- Lifts one hip of a dancing toy figure from a crank below. It may push up but must never pull the figure down on a finger.
- Datum: rod axis x 0, y 0; z from the floor; the toy's middle lies toward -x.
- Crank: centre z 25.6, steel shaft along x. Its 3 mm acetal pin circles at 4 mm radius and spans x -3 to 0.5. The crank's disc lies beyond x -3.
- Guides: square holes of 5.24 mm in ABS, through the platform at z 42.2 to 44 and through the top of the fixed leg on it at z 68.2 to 70.
- Figure: a 2.3 mm screw shank along y at z 73, when the pin is 30 degrees from its lowest point; a nose above it bears at z 75.5. Two such shanks, 31 mm apart, tilt by 7.4 degrees.
- Loads: half of a 60 g figure; the 335 g toy when it is lifted by the figure.
- 83 rpm, greased; 400,000 a year.

To push without pulling, the rod simply rests on the crank pin. Its flat shoe is 12 mm long, so the pin's sweep of 8 mm leaves 2 mm at each end. It is 5.1 mm wide and clears the crank's disc by 0.45 mm.

Acetal slides well in the guides and, greased, on the pin. The rod is moulded flat, parted along its middle. The 5 x 5 mm stem is grooved on both faces to a 1.6 mm web, which avoids a thick section that would sink and bend.

As the figure tilts, its two shanks draw together by 31 x (1 - cos 7.4°) = 0.26 mm. The eye is therefore 2.72 mm wide, with the extra toward the toy's middle. It is 2.67 mm high, with the spare room above the shank, so nose and screw cannot pinch its wall.

From the position given, the crank lifts the rod 7.5 mm. A shoulder meets the platform after 8.4 mm, so the toy hangs by it when it is picked up.

The model, in CadQuery:

```python
"""Push rod. A shoe that rests on the crank pin, a stem through the leg and an eye for the hip screw, slotted inward for the sway.

The crank only lifts: the figure sinks by its own weight, and can't crush a finger under its belly.
The shoulder meets the platform when the toy is picked up by the figure.
Here z starts at the shoe's underside, which is 23.67 mm above the floor when the pin is 30 degrees from its lowest point."""

import math
import cadquery as cq

WALL = 1.8
PIN_DRAFT = 0.6
STAGE_Z = 44
OUTPUT_GEAR = (20, 0.75)
CENTRE_PLAY = 0.1
PIG_Y = 33.5
TYRE_D = 24
AXLE_Y = 27
centres = lambda a, b: a[1] * (a[0] + b[0]) / 2 + CENTRE_PLAY
AXLE = (AXLE_Y, TYRE_D / 2)
CRANK = (PIG_Y, AXLE[1] + math.sqrt(centres(OUTPUT_GEAR, OUTPUT_GEAR) ** 2 - (PIG_Y - AXLE_Y) ** 2))
THROW = 4
PHASE = 60
CRANK_PIN_D = 3
HIP_Z = 73
HIP_EYE = 2.42
HIP_SLOT = 0.3
HIP_RELIEF = 0.25  # a rod's eye is this much higher above its screw, so that screw and nose can't pinch its wall
ROD_WIDE = 5
ROD_THICK = 5
ROD_LIFT = 8.4
SHOE_LONG = 12
SHOE_HIGH = 3
SHOE_Z = CRANK[1] - THROW * math.cos(math.radians(PHASE / 2)) + CRANK_PIN_D / 2

half, eye, stop = ROD_WIDE / 2, HIP_Z - SHOE_Z, STAGE_Z - WALL - ROD_LIFT - SHOE_Z
stem = (
    cq.Workplane("XZ")
    .polyline([(-half, SHOE_HIGH - 0.5), (half, SHOE_HIGH - 0.5), (half, SHOE_HIGH + 1), (half + 1.8, stop - 2), (half + 1.8, stop), (half, stop), (half, eye + half), (-half, eye + half)])
    .close()
    .extrude(ROD_THICK / 2, both=True)
    .edges("|Y and >Z")
    .fillet(half - 0.05)
)

narrowing = SHOE_LONG * math.tan(math.radians(PIN_DRAFT))
shoe = (
    cq.Workplane("XZ", origin=(0, 0, SHOE_HIGH / 2))
    .rect(ROD_WIDE + 0.1, SHOE_HIGH)
    .workplane(offset=SHOE_LONG / 2)
    .rect(ROD_WIDE + 0.1 - narrowing, SHOE_HIGH - narrowing)
    .loft(ruled=True)
)

pocket_y = (0.8 + ROD_THICK) / 2
pockets = (
    cq.Workplane("XY", origin=(0, 0, SHOE_HIGH))
    .pushPoints([(0, pocket_y), (0, -pocket_y)])
    .rect(2.4, ROD_THICK - 0.8)
    .extrude(eye - 3.5 - SHOE_HIGH)
)

hip_hole = (
    cq.Workplane("XY")
    .box(HIP_EYE + HIP_SLOT, 2 * ROD_THICK, HIP_EYE + HIP_RELIEF)
    .edges("|Y")
    .fillet(HIP_EYE / 2)
    .translate((-HIP_SLOT / 2, 0, eye + HIP_RELIEF / 2))
)

result = stem.union(shoe).union(shoe.mirror("XZ")).cut(pockets).cut(hip_hole)
```
